When a lineman swings the fuse holder shut from the ground, it can arrive a little to one side. This part steers its upper end to within 1.5 mm of centre.

Datum is the upper frame bolt: heights toward the fuse, distances along the insulator toward the hinge. The holder's end is a round bronze ferrule, 32 mm in diameter. Closed, its axis is at height 99 and it covers distances 50 to 95. It comes in from above. A lug on its side begins at distance 78.

The part is carried by a galvanised steel bar, 18 mm wide and 8 thick, whose flat end lies between heights 65 and 73 and stops at distance 64. Leave the bar's upper face free, because a bumper on the ferrule lands there at distance 56 to 62.

Allow for a crooked, sudden shove: 370 N sideways on one side, at height 99. Rain and ice all year. Yearly need is 20,000.

Two prongs with a crossbar between them can be bent from a single rod, with no joint except the one to the bar. The rod is S355, 8 mm in diameter. It is welded under the bar's end, which leaves the bumper's landing free, and the two are galvanised together afterwards.

The prongs stand 43 mm apart between centres, so 35 mm is open: 1.5 mm each side of the ferrule. Their tips spread a further 4 mm each to catch a holder that arrives off centre. They lean toward the hinge but stay short of the ferrule's lug.

The shove sets the rod's size. It acts 39 mm along the prong from the crossbar, so the stress is 370 × 39/(π × 8³/32) = 290 MPa, against a yield of 355. A 7 mm rod would reach about 430 MPa and stay bent. All bends have 12 mm radius on the centreline, 1.5 times the rod.

The part in CadQuery (millimetres):

```python
"""Guide fork."""

import cadquery as cq

ROD_D = 8
STEM_Y = 69
FORK_R = 12
FORK_HALF = 21.5
PRONG = [(55, STEM_Y - ROD_D, FORK_HALF), (69, 115, FORK_HALF), (54, 127, FORK_HALF + 4)]
FORK = [(x, y, -z) for x, y, z in PRONG[::-1]] + PRONG

path = cq.Wire.makePolygon([cq.Vector(*p) for p in FORK]).fillet(FORK_R)
start = cq.Plane(origin=FORK[0], normal=cq.Vector(*FORK[1]) - cq.Vector(*FORK[0]))

result = cq.Workplane(start).circle(ROD_D / 2).sweep(path)
```
